The lower body of a prosthetic knee grips a 34 mm shin tube, pushed 35 mm in from below, and carries the linkage; from the middle of the tube's entry, y to the rear and z up, a 10 mm cross axle for a rocker sits at y 28, z 67, and a fixed block hangs on cross pins, an M10 x 1 screw from each side at y 7, z 61.5 and an 8 mm dowel from each side at y -8.5, z 89, both pieces needing a 33 mm gap. The rocker's toe presses a rubber bumper, 36 mm wide and 11 mm deep, on a floor at z 44 near the front, must be stopped from rising above z 70, and the bumper must come out forwards once the M5 screw that holds it from below, through the floor at y -14, is backed off; a front cover needs two M3 holes 22 mm apart at z 37; a spring housing with an M17 x 1 thread screws in on the tube's axis, between tube and floor. Proof loading bends the entry with 290 N m, clothing limits the width to 65 mm, and 600 are needed a year.

Tube, axle and block must stay in line under 290 N m, so I make one piece of 7075-T6. The tube's bore and the flare are turned, and the rest is milled from five sides, with the socket's outside up to z 14, where the clamp lug stands in a turning tool's way. Round the tube the wall is 3.25 mm: a 40.5/34 mm ring has a section modulus of 3,280 mm³, the 3 mm slit at the rear leaves 3,050 mm³, and 290 N m gives 95 N/mm².

Above, a 33 mm pocket open to the top and rear takes rocker and block. Its sides are 10 mm thick, with cheeks raised to 56 mm overall where the cross pins bear. A 9 mm web between tube and pocket holds the housing's thread.

The front wall has a window 40 mm wide and 26 mm high, starting at the floor. The 36 mm bumper passes through it, and its upper edge at z 70 is the toe's stop. A 3 mm slit at the rear and an M6 screw close the socket on the tube. The pocket's 6.5 mm corner radii suit a long cutter.

The model, in build123d:

```python
"""Frame. Its origin is the middle of the tube's entry; H and the block's places (y, z) are given from the foot of the spring housing, 21 mm lower."""

import functools
import math
from build123d import *

RIM = 21                                  # the socket's rim above the foot of the spring housing
H = (28, 88)                              # rocker to frame
AXLE = 10
LEAD = 0.4
EDGE = 0.5
DOWEL_GRIP = 0.02
TUBE, TUBE_DEPTH = 34, 35                 # 34 mm shin tube, H8
SOCKET_R, SOCKET_EDGE = 20.25, 0.8
FLARE_Z, FLARE_ANGLE, FLARE_BLEND, FLARE_R = 22.5, 34, 25, 50
FRAME_FRONT, FRAME_HALF, FRAME_CORNER, FRAME_BLEND = -20.5, 26.5, 3, 4
SHOULDER_Z, EAR, H_BOSS_R = 97.5, (-9, 101, 6), 11
CHEEK_HALF, CHEEK_EDGE = 28, 0.8
CHEEK_FOOT = ((6, 45, 4), (35, 45, 4))    # the raised cheek's lower corners
POCKET_HALF, POCKET_R, FLOOR_Z, FRONT_WALL = 16.5, 6.5, 44, 3
NOTCH_Z, NOTCH_R = 91.5, 2
WINDOW_W, WINDOW_H, WINDOW_R, WINDOW_BACK = 40, 26, 2, -9
COVER_PITCH, COVER_Z, COVER_THREAD, COVER_DEPTH, COVER_DRILLED, COVER_SINK = 22, 37, 3, 4.5, 6, 0.4
LUG_HALF, LUG_BACK, LUG_H, LUG_R, LUG_CORNER = 10.5, 31.5, 14, 3.5, 1        # tube clamp
CLAMP_Y, CLAMP_SCREW, CLAMP_SLIT, CLAMP_SLIT_Z = 25.5, (6, 20), 3, 28
BUMPER_SCREW = (5, 12)
BUMPER_SCREW_Y = -14
BLOCK_SCREW_AT, BLOCK_DOWEL_AT, BLOCK_DOWEL = (7, 82.5), (-8.5, 110), (8, 20)
PIVOT_SEAT = 26.8
PIVOT_THREAD = 10
PIVOT_RECESS = 14
PIVOT_RELIEF = 3
CAP_SEAT = 27.2
CAP_RECESS = 16.5
HOUSING_THREAD = 17
TAP_DRILL, CLEARANCE = {3: 2.5, 4: 3.3, 5: 4.2, 6: 5}, {3: 3.2, 4: 4.3, 5: 5.3, 6: 6.6, 10: 10.5}
SIDES = (1, -1)


def rel(point, origin):
    return point[0] - origin[0], point[1] - origin[1]


def polar(origin, angle, along, across=0):
    """The point so far along the direction of angle, and so far to its left."""
    c, s = math.cos(math.radians(angle)), math.sin(math.radians(angle))
    return origin[0] + along * c - across * s, origin[1] + along * s + across * c


def bearing_of(start, end):
    return math.degrees(math.atan2(end[1] - start[1], end[0] - start[0]))


def tangent(first, second):
    """Direction of the line that leaves one circle (u, v, r) for the next, anticlockwise round the outline."""
    return bearing_of(first, second) + math.degrees(math.asin((first[2] - second[2]) / math.dist(first[:2], second[:2])))


def belt(*circles):
    """Outline drawn anticlockwise round circles (u, v, r): r < 0 for a hollow, 0 for a corner."""
    ways = [tangent(a, b) for a, b in zip(circles, circles[1:] + circles[:1])]
    edges = []
    for k, circle in enumerate(circles):
        come, go, after, r = ways[k - 1], ways[k], circles[(k + 1) % len(circles)], circle[2]
        if r:
            sweep = (go - come) % 360 if r > 0 else -((come - go) % 360)
            edges.append(Edge.make_three_point_arc(*(polar(circle, come + sweep * f, 0, -r) for f in (0, 0.5, 1))))
        edges.append(Edge.make_line(polar(circle, go, 0, -r), polar(after, go, 0, -after[2])))
    return Face(Wire(edges))


def turned(*points):
    """Solid of revolution about z through (diameter, z)."""
    return Solid.revolve(Face(Wire.make_polygon([(d / 2, 0, z) for d, z in points])), 360, Axis.Z)


def hole(at, along, *steps, lead=LEAD, point=0):
    """Room of a stepped hole: (diameter, depth) from the mouth inward, with a lead-in and a drill's point of that angle."""
    points, depth = [(0, 0), (steps[0][0] + 2 * lead, 0)], lead
    for d, to in steps:
        points += [(d, depth), (d, to)]
        depth = to
    points.append((0, depth + (steps[-1][0] / 2 / math.tan(math.radians(point / 2)) if point else 0)))
    return Plane(at, z_dir=along).location * turned(*dict.fromkeys(points))


def in_frame(point):
    return rel(point, (0, RIM))


def flare_profile():
    """Half section of the turned outside: socket, blend and cone."""
    cone_top = FLARE_Z + (FLARE_R - SOCKET_R) / math.tan(math.radians(FLARE_ANGLE))
    top = EAR[1] + EAR[2] + 1
    blend = (SOCKET_R + FLARE_BLEND, FLARE_Z - FLARE_BLEND * math.tan(math.radians(FLARE_ANGLE / 2)), -FLARE_BLEND)
    return belt((0, 0, 0), (SOCKET_R, 0, 0), blend, (FLARE_R, cone_top, 0), (FLARE_R, top, 0), (0, top, 0))


def frame_outline():
    return belt((FRAME_FRONT, 0, 0), (H[0] + H_BOSS_R, 0, 0), (*in_frame(H), H_BOSS_R), EAR, (FRAME_FRONT, SHOULDER_Z, 0))


def cheek_outline():
    return belt(*CHEEK_FOOT, (*in_frame(H), H_BOSS_R), EAR, (*in_frame(BLOCK_DOWEL_AT), EAR[2]))


@functools.cache
def make_frame():
    with BuildPart() as flare:
        with BuildSketch(Plane.XZ):
            add(flare_profile())
        revolve(axis=Axis.Z)
    with BuildPart() as cheeks:
        with BuildSketch(Plane.YZ):
            add(cheek_outline())
        extrude(amount=CHEEK_HALF, both=True)
        chamfer(cheeks.faces().filter_by(Axis.X).edges(), CHEEK_EDGE)
        add(flare.part, mode=Mode.INTERSECT)
    with BuildPart() as frame:
        with BuildSketch(Plane.XY.offset(-1)):
            with Locations((0, FRAME_FRONT)):
                RectangleRounded(2 * FRAME_HALF, 2 * FLARE_R, FRAME_CORNER, align=(Align.CENTER, Align.MIN))
        extrude(amount=EAR[1] + EAR[2] + 3)
        add(flare.part.rotate(Axis.Z, 90), mode=Mode.INTERSECT)
        cone_top = FLARE_Z + (FLARE_R - SOCKET_R) / math.tan(math.radians(FLARE_ANGLE))
        fillet([e for e in frame.edges() if e.geom_type not in (GeomType.LINE, GeomType.CIRCLE) and e.center().Z < cone_top], FRAME_BLEND)
        with BuildSketch(Plane.YZ):
            add(frame_outline())
        extrude(amount=FLARE_R, both=True, mode=Mode.INTERSECT)
        add(cheeks.part)
        with BuildSketch() as lug:  # clamp lug
            Circle(SOCKET_R)
            Rectangle(2 * LUG_HALF, LUG_BACK, align=(Align.CENTER, Align.MIN))
            fillet([v for v in lug.vertices() if 1 < v.Y < SOCKET_R], LUG_R)
            fillet(lug.vertices().group_by(Axis.Y)[-1], LUG_CORNER)
        extrude(amount=LUG_H)
        chamfer(frame.faces().sort_by(Axis.Z)[0].edges(), SOCKET_EDGE)
        with BuildSketch(Plane.XZ.offset(-FRAME_FRONT - FRONT_WALL)):  # pocket, open to the rear and the top
            with Locations((0, FLOOR_Z)):
                RectangleRounded(2 * POCKET_HALF, 100, POCKET_R, align=(Align.CENTER, Align.MIN))
        extrude(amount=-2 * FLARE_R, mode=Mode.SUBTRACT)
        with BuildSketch(Plane.XZ.offset(-WINDOW_BACK)):  # window, and the notch for the centre block
            with Locations((0, FLOOR_Z)):
                RectangleRounded(WINDOW_W, WINDOW_H, WINDOW_R, align=(Align.CENTER, Align.MIN))
            with Locations((0, NOTCH_Z)):
                RectangleRounded(2 * POCKET_HALF, 40, NOTCH_R, align=(Align.CENTER, Align.MIN))
        extrude(amount=20, mode=Mode.SUBTRACT)
        chamfer([e for face in frame.faces().filter_by(Plane.XZ) for wire in face.inner_wires() for e in wire.edges() if e.center().Y < FRAME_FRONT + 0.1], EDGE)
        with BuildSketch(Plane.XZ):  # clamp slit
            SlotCenterToCenter(2 * CLAMP_SLIT_Z, CLAMP_SLIT, rotation=90)
        extrude(amount=-FLARE_R, mode=Mode.SUBTRACT)
        holes = [hole((0, 0, 0), (0, 0, 1), (TUBE, TUBE_DEPTH), (HOUSING_THREAD, FLOOR_Z), lead=SOCKET_EDGE),
                 hole((0, BUMPER_SCREW_Y, TUBE_DEPTH), (0, 0, 1), (BUMPER_SCREW[0], FLOOR_Z - TUBE_DEPTH), lead=0),
                 hole((LUG_HALF, CLAMP_Y, LUG_H / 2), (-1, 0, 0), (CLEARANCE[CLAMP_SCREW[0]], LUG_HALF), (CLAMP_SCREW[0], 2 * LUG_HALF), lead=0)]
        for side in SIDES:
            face, inward = side * CHEEK_HALF, (-side, 0, 0)
            holes += [hole((side * COVER_PITCH / 2, FRAME_FRONT, COVER_Z), (0, 1, 0), (COVER_THREAD, COVER_DEPTH), (TAP_DRILL[COVER_THREAD], COVER_DRILLED), lead=COVER_SINK, point=118),
                      hole((face, *in_frame(H)), inward, (CAP_RECESS, CHEEK_HALF - CAP_SEAT), lead=0),
                      hole((side * CAP_SEAT, *in_frame(H)), inward, (AXLE, CAP_SEAT)),
                      hole((face, *in_frame(BLOCK_DOWEL_AT)), inward, (BLOCK_DOWEL[0] - DOWEL_GRIP, CHEEK_HALF)),
                      hole((face, *in_frame(BLOCK_SCREW_AT)), inward, (PIVOT_RECESS, CHEEK_HALF - PIVOT_SEAT), (CLEARANCE[PIVOT_THREAD], PIVOT_RELIEF), (PIVOT_THREAD, CHEEK_HALF - POCKET_HALF), lead=0)]
        for room in holes:
            add(room, mode=Mode.SUBTRACT)
    return frame.part


result = make_frame()
```
